Between a mower's gear case and its track sprocket, a fixed housing surrounds the turning drive shaft (31.75 mm diameter) and holds its outer bearing; this part is the body of that housing, 600 a year. Measured outward from the gear case's face, it joins a bolting flange 10 mm thick at 0, whose face is machined after joining, a mounting plate from 183 to 192 mm, and a bearing housing that takes its last 8 mm, up to 238; all three will be bored to suit it. The bearing, centred at 255 mm, loads it sideways with up to 4.7 kN, the shaft's inner end pushes the case the other way with 0.7 kN, the case's reaction twists it with 240 N m as far as the mounting plate, and at assembly it slides into a slot 60.8 mm wide just outside that plate, in mud and water. The slot is in a 4.8 mm sheet, to which the plate is bolted; a tube joins the case to its twin on the machine's other side.

A round tube suits both loads, and it can be bought ready. I take 50.8 mm with a 3 mm wall in S235. It enters the 60.8 mm slot with 5 mm on each side, and its 44.8 mm bore leaves 6.5 mm round the shaft.

At the mounting plate's outer face the bearing load has a lever of 63 mm: 4.7 kN x 63 mm = 296 N m, or 58 MPa. The slotted sheet is too limber to take that bending, so it runs on through the case to the other side's axle, and the 0.7 kN adds to it on the way. The worst section is therefore at the bolting flange's outer face: 296 N m + 0.7 kN x 182 mm = 423 N m, or 83 MPa. There 240 N m of twist adds 24 MPa in shear, which makes 93 MPa together. That is 40% of S235's yield stress, modest enough next to welds.

It is sawn square at 236 mm and needs no machining of its own, because the seats that must line up are on the parts welded to it. The inner end stops 2 mm short of the flange's face, so the cut that trues that face never touches the tube.

CAD program (OpenSCAD, mm):

```openscad
// Axle tube. z runs outward from its inner end, which lies 2 mm outward of the gear case's face.

$fn = 96;

CASE_Y = 215;
PAD_TOP = 52;
AXLE_TUBE = 50.8;
AXLE_WALL = 3;
HOUSING_Y = 497;
TUBE_START = CASE_Y + PAD_TOP + 2;
TUBE_END = HOUSING_Y + 8;
AXLE_TUBE_L = TUBE_END - TUBE_START;
eps = 0.01;

module round_tube(diameter, wall, length) {
    difference() {
        cylinder(d = diameter, h = length);
        translate([0, 0, -eps])
            cylinder(d = diameter - 2 * wall, h = length + 2 * eps);
    }
}

round_tube(AXLE_TUBE, AXLE_WALL, AXLE_TUBE_L);
```
